A rack's bottom cross-beam is an open folded box, and its ends need a floor that screws down to the runner below. Work from the inside face of the beam's end skirt and the beam's centreline.

The side skirts are 126 mm apart inside. They are shallow for the first 46.5 mm and deep after that, and the step needs bridging. The floor's underside lies flat on the runner, so nothing may stand out below it. The runner has 6.6 mm holes at 30 mm pitch, in a line 16 mm from the datum; the rack's depth, set by where its front and rear beams are screwed along them, must go from 400 to 350 mm in 10 mm steps.

A post's spigot comes down from above, with shoulders that stand on this part. Its 3 mm thick, three-sided tongue, 16 x 39.4 mm outside, reaches 3 mm lower, from 22.7 to 38.7 mm in. That joint is permanent.

Load is 2,800 N down and 96 N m sideways. 12,000 a year.

I use a flat S235 plate, 80 x 125 x 6 mm. The 80 mm takes it 33.5 mm past the step, into the deep part of the beam, so the post's moment doesn't have to cross the shallow skirts alone. It fits between the skirts with 0.5 mm a side and is welded to them from below, with the bead ground flush so that the plate still lies flat on the runner.

A 19 x 40.6 mm window takes the spigot's tongue. The tongue stops halfway through the plate, which leaves 3 mm for a weld that stays above the runner.

Two pairs of M6 threads lie over the runner's holes. Each pair is 90 mm apart, three pitches, and the second is shifted 10 mm. Choosing a pair at each end of the rack gives the 10 mm steps. Six millimetres gives six turns of thread. The window is pierced and the plate cropped from strip. The threads' 5 mm holes are narrower than the plate is thick, and piercing would break them out wide on one side, so they are drilled, and tapped after welding.

The part in FreeCAD (millimetres):

```python
"""Foot plate. Boxes in the end of a bottom beam from below, lies on a runner and takes the screws that set the depth.

The origin is the middle of the plate: the end skirt's inside face is at x = 40, the beam's centreline at y = 0 and the runner's top at z = -3.
"""

import FreeCAD as App
import Part
from FreeCAD import Vector

FRAME_W = 540
T = 2
HEAVY_T, THICK_T = 3, 6  # the spigot's sheet; this plate
M6 = 6
RUNNER_X = 267
DEPTH_PITCH = 30
BEAM_L = 570
FOOT_W, FOOT_L = 80, 125  # reaches in past the step, to where the skirts are deep
FOOT_HOLES, FOOT_SHIFT = 3 * DEPTH_PITCH, 10  # a second pair of holes gives depths of 400 to 350 in steps of 10
FOOT_X = BEAM_L / 2 - T - FOOT_W / 2
SPIGOT_PLAY = 0.7
TANG_PLAY = 0.3
TONGUE_D = 16
GROOVE_W = 32
GROOVE_D = 22
HAT_WALL, HAT_CROWN = GROOVE_W / 2 + SPIGOT_PLAY + HEAVY_T / 2, GROOVE_D - T + SPIGOT_PLAY + HEAVY_T / 2
TONGUE_EDGE = HAT_CROWN + HEAVY_T / 2 - TONGUE_D
WINDOW = (TONGUE_D + HEAVY_T, 2 * HAT_WALL + HEAVY_T + 4 * TANG_PLAY, HEAVY_T)  # its sides and corner radius
WINDOW_X = FRAME_W / 2 - T - TONGUE_EDGE - TONGUE_D - 2 * TANG_PLAY + WINDOW[0] / 2 - FOOT_X
FOOT_TAPS = [(RUNNER_X - FOOT_X, side * FOOT_HOLES / 2 - shift) for side in (-1, 1) for shift in (0, FOOT_SHIFT)]

window = Part.makeBox(
    WINDOW[0], WINDOW[1], THICK_T, Vector(WINDOW_X - WINDOW[0] / 2, -WINDOW[1] / 2, -THICK_T / 2)
)
corners = [e for e in window.Edges if abs(e.Vertexes[0].Z - e.Vertexes[1].Z) > THICK_T / 2]
window = window.makeFillet(WINDOW[2], corners)

holes = [Part.makeCylinder(M6 / 2, THICK_T, Vector(x, y, -THICK_T / 2)) for x, y in FOOT_TAPS]

foot = Part.makeBox(FOOT_W, FOOT_L, THICK_T, Vector(-FOOT_W / 2, -FOOT_L / 2, -THICK_T / 2))
foot = foot.cut([window] + holes)

result = foot
Part.show(result)
```
